The electronics box in a spraying drone's nose is open below, and this part closes it, keeps out spray and hose water, and gives off heat from a power board that carries 110 A in hover, in air of up to 45 °C. The box's rim measures about 232 x 74 mm outside with 6 mm corners and 2.4 mm walls; from its centre, screw bosses stand at (±120, 32) and (±90, −41) mm, with the second figure counted rearward; they end 1.4 mm below the rim, which leaves room for a squeezed gasket. The power board hangs level in the box, its underside 23.4 mm above the rim and free of sockets in its front 24 mm, out to 45 mm each side of the middle. Seventeen leads of 3 to 9 mm, already fitted with plugs, come down within a field of 125 x 31 mm centred 13 mm behind the middle, where a separate soft seal will close round them; 20,000 boxes are built a year.

A plastic lid would seal but could not carry heat away from a pad on the board. I die-cast this one in A380 and powder coat it against the chemicals.

A flat plate, though, would not reach the board. The 25 mm of air between them, warm side up, would pass about 8 W/m²K, mostly by radiation; over the plate's 0.012 m² that is only 0.1 W per kelvin, and a plastic lid would do nearly as well. The plate therefore has a block on its upper face, 90 x 22 mm at its foot and 22.8 mm high, centred 20 mm in front of the box's middle. It is cored from below to 3 mm walls, and the two rear ribs break off at the hollow. A soft, insulating 2.5 mm thermal pad of 3 W/mK, squeezed to 2 mm, joins it to the board. Pad and block together pass about 1 W per kelvin, so that the air outside the box sets the limit, not the air within. I ask the box's designer for two posts behind the board, 6 mm across and 6 mm high, 22 mm to each side of the block's centre, so that the board does not bow away from the pad.

The cover is a 2.5 mm plate with the outline of the box's rim. Its upper face stays plain along the edge, so a foam gasket can lie on it all the way round. The four screw lugs have their holes outside that outline, so no screw pierces the sealed area.

A window of 132 x 37 mm lets the leads through with their plugs on. It surrounds their field with about 3 mm to spare, and its edge gives the soft seal something to grip.

The window takes the middle and rear of the plate. The cooling ribs therefore go on the strip in front of it: three ribs, 5 mm high and 216 mm long, the rear two with a gap of 84 mm at the block's hollow, which also stiffen the plate. They hang outside the box. All edges lean by 2° or more to leave the die.

The part in build123d (millimetres):

```python
"""Box cover. Closes the electronics box from below; the leads leave by its window, plugs and all.

Drawn in the aircraft's coordinates: the box's centre lies at x = 0, y = -448 and its lower rim at z = 488; y points rearward, z up.
"""

from math import radians, tan
from build123d import *

DRAFT = 1.0
FOAM_SET = 1.4
POWER_AT = (0, -448, 513)
BOX_SIZE = (232, 74)
BOX_LOW = 488
COVER_T = 2.5
COVER_SCREWS = [(120, -416), (90, -489)]
MAT_SIZE = (132, 37)
MAT_Y = -435
BOARD_T = 1.6
PAD_SET = 2  # the thermal pad between block and power board, as squeezed
BLOCK_SIZE = (90, 22)  # at its foot
BLOCK_AT = (0, -468)
BLOCK_ROOF = 3
CORE_SIZE = (82.6, 14.6)  # under the roof; it leans like the block, which leaves walls of 3 mm
Z = Vector(0, 0, 1)
CUT = Mode.SUBTRACT


def outline(corners):
    """A face through corners (x, y), or (x, y, radius) where they are rounded."""
    clockwise = sum(a[0] * b[1] - a[1] * b[0] for a, b in zip(corners, [*corners[1:], corners[0]])) < 0
    face = Face(Wire.make_polygon([c[:2] for c in (corners[::-1] if clockwise else corners)]))
    for c in corners:
        if len(c) == 3:
            face = face.fillet_2d(c[2], [face.vertices().sort_by_distance((c[0], c[1], 0))[0]])
    return face


def oblong(w, h, r=0, at=(0, 0)):
    return outline([(at[0] + i * w / 2, at[1] + j * h / 2, *([r] if r else [])) for i, j in ((1, 1), (-1, 1), (-1, -1), (1, -1))])


def level(z):
    return Plane.XY.offset(z)


def draw(plane, face, depth, draft=DRAFT, mode=Mode.ADD):
    """Extrudes the face off the plane, narrowing by the draft; a negative depth goes the other way."""
    body = extrude(face, amount=abs(depth), taper=draft, mode=Mode.PRIVATE).solid()
    body = plane * (body if depth > 0 else body.mirror(Plane.XY))
    if mode != Mode.PRIVATE:
        add(body, mode=mode)
    return body


def peg(at, along, d, length, draft=0):
    plane = Plane(at, z_dir=along)
    return Solid.make_cone(d / 2, d / 2 - length * tan(radians(draft)), length, plane) if draft else Solid.make_cylinder(d / 2, length, plane)


COVER_TOP = BOX_LOW - FOAM_SET
BLOCK_TOP = POWER_AT[2] - BOARD_T - PAD_SET


def box_plan(less=0):
    return oblong(BOX_SIZE[0] - 2 * less, BOX_SIZE[1] - 2 * less, 6 - less, POWER_AT[:2])


def mirrored_pairs(points):
    return [(side * x, y) for x, y in points for side in (1, -1)]


with BuildPart() as cover:
    draw(level(COVER_TOP), box_plan(), -COVER_T, 2)
    for x, y in mirrored_pairs(COVER_SCREWS):
        add(peg((x, y, COVER_TOP), -Z, 9.6, COVER_T, 2))
        add(peg((x, y, COVER_TOP), -Z, 4, COVER_T, -2), mode=CUT)
    for y in (-480, -472, -464):
        draw(level(COVER_TOP - COVER_T), oblong(BOX_SIZE[0] - 16, 2.2, 0, (0, y)), -5, 3)
    draw(level(COVER_TOP), oblong(*BLOCK_SIZE, 3, BLOCK_AT), BLOCK_TOP - COVER_TOP, 2)  # takes the power board's heat
    draw(level(BLOCK_TOP - BLOCK_ROOF), oblong(*CORE_SIZE, 1, BLOCK_AT), -30, -2, CUT)  # down through the ribs, so that the core can leave
    draw(level(COVER_TOP), oblong(*MAT_SIZE, 4, (0, MAT_Y)), -COVER_T, -2, CUT)

result = cover.part
```
